- Holds the turning barrel of a sealant gun to its frame and guides the 8 mm push rod through its centre.
- Datum: the flat front face of the frame's aluminium nose. The nose is 26 mm across and 21 mm long and will be machined to suit.
- Ahead of the face, three pieces with 20 mm holes turn or rest on the screw: a ring of 2.5 mm, a cap floor of 4.5 mm and a steel washer of 2.5 mm. They can grow by 0.2 mm in all and must never be clamped; a wave washer takes up the play.
- The washer pulls forward with up to 3,000 N.
- A spring, 12.5 mm outside, seats on the screw's rear end, 17.5 mm behind the datum.
- It must not work loose, and must fit inside a 49 mm circle.
- 50,000 a year.

The play must not depend on the fitter, so I use a shoulder screw that tightens hard on the nose. Its journal is 9.9 mm long against a stack of 9.5 mm, which leaves 0.4 mm, twice the possible growth. At 19.7 mm across it turns freely in the 20 mm holes.

The thread is M16 × 1.5. Its hole is wide enough for the 12.5 mm spring to go in first, and fits within the 26 mm nose. Tightened with 20 N m, it clamps with about 6,000 N, so 3,000 N cannot lift the shoulder; thread locker keeps it there. In the relief, 13.7 mm outside and 8.3 mm inside, 6,000 N makes 64 MPa, which C10C cold-heading steel bears easily.

The blank is headed with a 30 mm hexagon, 4.5 mm high. Journal, thread and bore are then turned in one set-up so that they run true, and the screw is zinc plated.

The model, in OpenSCAD:

```openscad
// Barrel screw. A hollow shoulder screw, tightened on the frame's nose with 20 N m: the barrel's journal and the rod's front guide

$fn = 96;

CAP_WALL = 4.5;
RING_T = 2.5;
WASHER_T = 2.5;
JOURNAL_D = 19.7;
END_PLAY = 0.4;
SCREW_THREAD = 16;
SCREW_L = 17.5;
SCREW_AF = 30;
SCREW_HEAD = 4.5;
RELIEF_D = 13.7;
RELIEF_L = 2;
GUIDE_D = 8.3;
REAR_CAP_AT = -END_PLAY - RING_T;
BARREL_AT = REAR_CAP_AT - CAP_WALL;
JOURNAL_L = WASHER_T - BARREL_AT;

thread = SCREW_THREAD / 2;
end = -SCREW_L;
journal = JOURNAL_D / 2;
eps = 0.01;

module head() {
    translate([0, 0, JOURNAL_L])
        cylinder(d = SCREW_AF / cos(30), h = SCREW_HEAD, $fn = 6);
}

module shank() {
    rotate_extrude()
        polygon([
            [0, end], [thread - 1, end], [thread, end + 1], [thread, -RELIEF_L],
            [RELIEF_D / 2, -RELIEF_L], [RELIEF_D / 2, 0],
            [journal - 0.3, 0], [journal, 0.3],
            [journal, JOURNAL_L + eps], [0, JOURNAL_L + eps],
        ]);
}

module screw() {
    difference() {
        union() {
            shank();
            head();
        }
        translate([0, 0, end - 1])
            cylinder(d = GUIDE_D, h = SCREW_L + JOURNAL_L + SCREW_HEAD + 2);
    }
}

screw();
```
